A shop robot backs onto its dock and charges through two bare contacts on its rear. Please design that contact. Two identical ones are used on each robot, 6,000 a year.

- The dock's sprung contact may meet it up to 40 mm to either side of the middle.
- It comes out through a slot in the cover, 129 × 9.5 mm with round ends. It must stand 2 to 3 mm proud of the slot's rim, which is 28.5 mm behind the outer face of the holder plate in one place and 25.6 mm in the other.
- The holder is a 5 mm insulating plate with 8.4 mm holes 60 mm to each side of the middle.
- Each end needs room for a nut outside the plate, and for a nut, a cable lug and another nut inside it. Thin M8 nuts are 4 mm high.
- The dock pushes with 43 N. The current is 5 A.
- Shoppers and mops touch it, and the surface must stay conductive.

A single bent rod can be contact, mounting and terminal at once. I use 7.938 mm brass C260, which conducts well, bends cold and takes an M8 thread. It has 0.8 mm of play above and below in the 9.5 mm slot.

The front is a shallow bow of 500 mm radius, 98 mm wide, so the dock finds metal 49 mm to either side and its contact wipes over a smooth crown. Bends of 12 mm radius lead into two straight legs, 120 mm apart.

The legs reach 43 mm inward from the crown's centre line and are threaded over 24 mm. That holds three nuts, the plate and a lug, and lets the nuts set how far the bow stands out, so one length suits both places.

Taken as a simple beam over 120 mm, the bow bends with 1.3 N m under 43 N, or 26 MPa. Nickel plating, 8 µm thick, keeps the surface from tarnishing.

The part in build123d (millimetres):

```python
"""Charging strip."""

import math
from build123d import *

STRIP_D = 7.938
STRIP_HALF = 60
STRIP_BOW = 500
STRIP_BEND = 12


def track(start, heading, moves):
    """Edges of a flat path from start: a move is a length, or (radius, degrees to the left)."""
    here, way, edges = Vector(start), Vector(heading), []
    for move in moves:
        if isinstance(move, tuple):
            r, turn = move
            arm = way.rotate(Axis.Z, -math.copysign(90, turn)) * r
            there = here - arm + arm.rotate(Axis.Z, turn)
            edges.append(Edge.make_three_point_arc(here, here - arm + arm.rotate(Axis.Z, turn / 2), there))
            way = way.rotate(Axis.Z, turn)
        else:
            there = here + way * move
            edges.append(Edge.make_line(here, there))
        here = there
    return edges


def strip_path():
    """A charging strip in plan, its crown at the origin: a leg, the bow that the dock touches, a leg. Both legs are threaded; the threads aren't drawn."""
    half = math.degrees(math.asin((STRIP_HALF - STRIP_BEND) / (STRIP_BOW - STRIP_BEND)))
    knee, leg = STRIP_BOW - (STRIP_BOW - STRIP_BEND) * math.cos(math.radians(half)), 29
    return Vector(-STRIP_HALF, knee + leg), Vector(0, -1), [leg, (STRIP_BEND, 90 - half), (STRIP_BOW, 2 * half), (STRIP_BEND, 90 - half), leg]


path = strip_path()
d = STRIP_D
edge = 0

edges = track(*path)
with BuildPart() as bent:
    with BuildSketch(Plane(path[0], (0, 0, 1), path[1])):
        Circle(d / 2)
    sweep(path=Wire(edges))
    if edge:
        chamfer(bent.faces().filter_by(GeomType.PLANE).edges(), edge)

result = bent.part
```
